Three lifting actuators in a floor sweeper are hung at both ends on pins that must come out for service, six per machine and 1,800 a year. The eyes are 20 mm wide with 6.4 mm holes; four pins pass through two 3 mm steel cheeks 22.2 mm apart, but the other two are held at one end only, in a 7.94 mm plate up to 0.65 mm from the eye. Cheeks and plates have 6.4 mm holes at the actuators' upper ends; at the lower ends they have slots of that width, along which the pin slides up to 40 mm as broom and brushes ride the floor. A stalled actuator pulls with 1,500 N, the joint rocks a little in use, and dust and damp reach it.

The pins held at one end set the strength. There 1,500 N acts 10.65 mm from the plate, which makes 16 N m, and on a 6.2 mm pin that is about 680 MPa. Mild steel would bend at a third of it. The 6.4 mm eyes rule out a thicker pin, so I choose 42CrMo4, hardened and tempered to 40 HRC, which yields at roughly 1,100 MPa.

The pin is turned from bar with an 11 mm head, 3 mm thick, and a groove for an E-clip near the other end. Between head and groove lie 29.1 mm. The stacks measure 28.3 to 28.6 mm, so one length suits all six places with 0.5 to 0.8 mm of play. The 0.2 mm of clearance in the eye lets it rock, and the pin is blackened. That alone won't keep the damp from rusting it into the eye, so it is greased when fitted and at each service.

The part in CadQuery (millimetres):

```python
"""Eye pin."""

import cadquery as cq

CLIP_GROOVE = 32.1  # it leaves the clips room for the scatter of the welded cheeks
EYE_PIN = dict(out=[(11, 3), (6.2, 34.7)], grooves=[(5, CLIP_GROOVE, 0.8)])
BREAK = 0.5  # lead-in chamfers


def make_eye_pin():
    (head_d, head_top), (shank_d, length) = EYE_PIN["out"]
    pin = (
        cq.Workplane("XY")
        .circle(head_d / 2)
        .extrude(head_top)
        .edges("%CIRCLE")
        .chamfer(BREAK)
        .faces(">Z")
        .workplane()
        .circle(shank_d / 2)
        .extrude(length - head_top)
        .faces(">Z")
        .edges()
        .chamfer(BREAK)
    )
    for d, z, width in EYE_PIN["grooves"]:
        pin = pin.cut(cq.Workplane("XY", origin=(0, 0, z)).circle(d).circle(d / 2).extrude(width))
    return pin


result = make_eye_pin()
```
